- Lets the pressure out of a hand-pumped jack: turned in, it holds a 6 mm ball on its seat; turned back, it frees it.
- All depths are from the face of the jack's boss. The bore is 12 mm down to 13 mm, then threaded M10 x 1 down to 27 mm. The seated ball's top is at 27.3 mm.
- A 4 mm return port enters from the side, centred 27 mm deep, and must stay open.
- The oil pushes the ball outward with up to 930 N. Past the ball there is only unpressurised oil, which must not leak out.
- The user turns it with the pump handle, a tube of 21 mm outside and 14 mm inside. Its end has two opposite slots, 5 mm wide and 8 mm deep.
- 3,000 a year.

One turned piece in free-cutting steel does the pushing, sealing and turning.

At the inner end, a 5 mm nose with a 4 mm flat presses on the ball. The thread stops 25 mm deep, so oil can pass round the nose to the return port. About 9 mm of M10 x 1 carries the 930 N.

Above the thread the body is 11.9 mm, to run in the 12 mm bore. Its shoulder stops 1 mm short of the bore's floor, so the ball always seats first. A groove of 8.7 mm root takes an 8.5 x 2 O-ring, squeezed by about 17%.

The stem stands 12 mm out of the boss and fits inside the handle. A 4 mm cross hole, 7.5 mm out, takes a spring pin for the slots. The tube's end then stays 1.5 mm clear of the boss.

CAD program (FreeCAD, mm):

```python
"""Release screw."""

from math import radians, sqrt, tan
import FreeCAD as App
import Part
from FreeCAD import Vector

GROOVE_D = 8.7
GROOVE_W = 2.7
CROSS_PIN = (4, 26)
BALL = 6
SEAT_HOLE = 4
RELEASE_POCKET = 31
STEM_L = 12
STEM_PIN = 7.5
VALVE_M = 10
VALVE_PITCH = 1
VALVE_BORE = 12
VALVE_NECK = 8.4
VALVE_CORE = VALVE_M - VALVE_PITCH
POINT = tan(radians(31))  # slope of a 118 degree drill point


def seated(depth, pocket, seat, ball):
    """Depth of a ball's centre on the edge of its seat, at the point of a drilled pocket."""
    return depth + (pocket - seat) / 2 * POINT - sqrt(ball ** 2 - seat ** 2) / 2


RELEASE_BALL = seated(RELEASE_POCKET, VALVE_CORE, SEAT_HOLE, BALL)
NOSE = BALL / 2 - RELEASE_BALL
RELEASE = [(4, NOSE), (5, NOSE + 0.5), (5, -25), (VALVE_NECK, -25), (VALVE_M, -24.2), (VALVE_M, -12), (VALVE_BORE - 1.1, -12),
           (VALVE_BORE - 0.1, -11.5), (VALVE_BORE - 0.1, STEM_L - 1), (VALVE_BORE - 2.1, STEM_L)]
RELEASE_GROOVES = [(VALVE_NECK, -15, -12), (GROOVE_D, -9, GROOVE_W - 9)]

points = [Vector(0, 0, NOSE), *[Vector(d / 2, 0, z) for d, z in RELEASE], Vector(0, 0, STEM_L)]
profile = Part.Face(Part.makePolygon(points + points[:1]))
result = profile.revolve(Vector(0, 0, 0), Vector(0, 0, 1), 360)

for root, low, high in RELEASE_GROOVES:
    ring = Part.makeCylinder(root, high - low, Vector(0, 0, low))
    ring = ring.cut(Part.makeCylinder(root / 2, high - low, Vector(0, 0, low)))
    result = result.cut(ring)

cross_hole = Part.makeCylinder(CROSS_PIN[0] / 2, 2 * VALVE_BORE, Vector(0, -VALVE_BORE, STEM_PIN), Vector(0, 1, 0))
result = result.cut(cross_hole).removeSplitter()

Part.show(result)
```
